A small gear motor turns a robot's head through one spur stage, and we need the gear on the motor.

Heights are from the motor's mounting face. The shaft is 3 mm across with one flat, 2.5 mm over the flat, and 10 mm long. The mating wheel is nylon: 40 teeth, module 0.8, 20° pressure angle, from 4.5 to 9.5 mm up, with its axis 24 mm away. The frame's plate reaches up to 2 mm, and the heads of the motor's screws to 2.9. A flange of 29 mm diameter turns on the wheel's axis, right above the wheel, and must not be touched.

The head has to turn at half the motor's speed. A slip clutch limits what a forced head sends back, at worst 0.2 N m on this shaft, in both directions. No lubrication is planned. 5,000 a year.

Half speed with 40 teeth means 20 teeth, which need no correction at 20°. Pitch diameter is 16 mm and the tips are at 17.6, which leaves 0.7 mm to the flange.

The flat decides the material. With 6 mm of length, 0.2 N m presses on its edge with about 200 N mm / 2.5 mm³ = 80 MPa. Nylon would creep there and the head would gain play. Free-cutting brass holds it, and runs well against a nylon wheel.

The gear is turned and drilled from bar, broached for the flat, and hobbed. The bore has 0.05 mm of play, and retaining compound keeps the gear on.

It spans 4 to 10 mm, so it covers the wheel's 5 mm face with 0.5 mm over at each end. The teeth are thinned by 0.12 mm for backlash.

The part in OpenSCAD (millimetres):

```openscad
// Neck pinion. Its lower face is at z = 0, which is 4 mm above the motor's mounting face.

$fn = 96;

MODULE = 0.8;
PINION_TEETH = 20;
BACKLASH = 0.12;
PINION_W = 6;
MOTOR_SHAFT = [3, 10];
MOTOR_FLAT = 2.5;
PINION_PLAY = 0.05;
FLANK_STEPS = 12;
eps = 0.01;

function polar(r, angle) = r * [cos(angle), sin(angle)];

// Points of the arc from p through q to s.
function arc(p, q, s, steps = FLANK_STEPS) =
    let (
        b = q - p,
        c = s - p,
        d = 2 * (b.x * c.y - b.y * c.x),
        u = [c.y * (b * b) - b.y * (c * c), b.x * (c * c) - c.x * (b * b)] / d,
        start = atan2(-u.y, -u.x),
        end = atan2(c.y - u.y, c.x - u.x),
        sweep = (end - start + 540) % 360 - 180
    )
    [for (i = [0 : steps]) p + u + polar(norm(u), start + sweep * i / steps)];

// Involute teeth at 20 degrees, the first on the x axis.
module gear(teeth) {
    pitch = MODULE * teeth / 2;
    base = pitch * cos(20);
    root = pitch - 1.25 * MODULE;
    tip = pitch + MODULE;

    function involute(r) = let (a = acos(min(base / r, 1))) tan(a) * 180 / PI - a;
    function half(r) = 90 / teeth - BACKLASH / 2 / pitch * 180 / PI + involute(pitch) - involute(r);
    function flank(a, s, radii) =
        let (p = [for (r = radii) polar(r, a + s * half(r))])
        arc(p[0], p[1], p[2]);

    polygon([
        for (k = [0 : teeth - 1])
            let (a = 360 * k / teeth)
            each concat(
                flank(a, -1, [root, pitch, tip]),
                flank(a, 1, [tip, pitch, root])
            )
    ]);
}

// The N20 motor's 3 mm shaft with its flat.
module d_section(play = 0) {
    difference() {
        circle(d = MOTOR_SHAFT[0] + play);
        translate([-MOTOR_SHAFT[0], MOTOR_FLAT - MOTOR_SHAFT[0] / 2 + play / 2])
            square([2 * MOTOR_SHAFT[0], MOTOR_SHAFT[0]]);
    }
}

difference() {
    linear_extrude(PINION_W) gear(PINION_TEETH);
    translate([0, 0, -eps])
        linear_extrude(PINION_W + 2 * eps) d_section(PINION_PLAY);
}
```
